A folding camera has a small leg on its bed that props it upright on a table. Two of these pieces hold the leg's hinge bracket to the bed, for good.

From the bracket's outer face inward, each passes through:
- the brass bracket, 0.6 mm, which has a flat pad 4.4 mm across round the hole;
- leather, 0.5 mm;
- the steel bed, 0.8 mm.

All three holes are 2.1 mm. Inside the bed a track's edge lies 3.2 mm from the hole's axis. The bracket is 7.5 mm wide, with the holes on its middle line.

The load is the camera's whole 14 N on the leg, which leans and so adds a tipping moment of 160 N mm on the bracket. The outer end is in plain view and gets touched. At two a camera, 40,000 a year are wanted.

Tipping about the bracket's edge, 3.75 mm from the holes, 160 N mm pulls each of the two pieces with about 21 N. On a 2 mm shank that is 7 MPa, so strength decides nothing here; the 2.1 mm holes set the shank.

The joint is never undone, and 40,000 a year suits a cold-headed rivet of soft steel, nickelled for the visible end. Heading wastes no metal, and the soft wire lets the tail be set cold.

The grip is 0.6 + 0.5 + 0.8 = 1.9 mm. The head is 3.6 mm across, so it sits wholly on the 4.4 mm pad, and 0.6 mm high with a 0.4 mm rounded edge for the fingers. The tail is set to 3.2 mm across and 0.5 mm high. Its radius of 1.6 mm keeps it 1.6 mm clear of the track.

The part in CadQuery (millimetres):

```python
"""Bracket rivet."""

import cadquery as cq

SHEET = 0.8
RIVET_D = 2
BED_SKIN = 0.5
LEG_T = 0.6


def riveted(grip, shank, head_d, head_t, head_r):
    """A stud on a sheet's face at z = 0, its tail set over behind the sheet."""
    head = cq.Workplane("XY").circle(head_d / 2).extrude(head_t).faces(">Z").edges().fillet(head_r)
    tail = (
        cq.Workplane("XY", origin=(0, 0, -grip))
        .circle(1.6 * shank / 2)
        .extrude(-0.5)
        .faces("<Z")
        .edges()
        .fillet(0.3)
    )
    return cq.Workplane("XY").circle(shank / 2).extrude(-grip).union(head).union(tail)


result = riveted(LEG_T + BED_SKIN + SHEET, RIVET_D, 3.6, 0.6, 0.4)
```
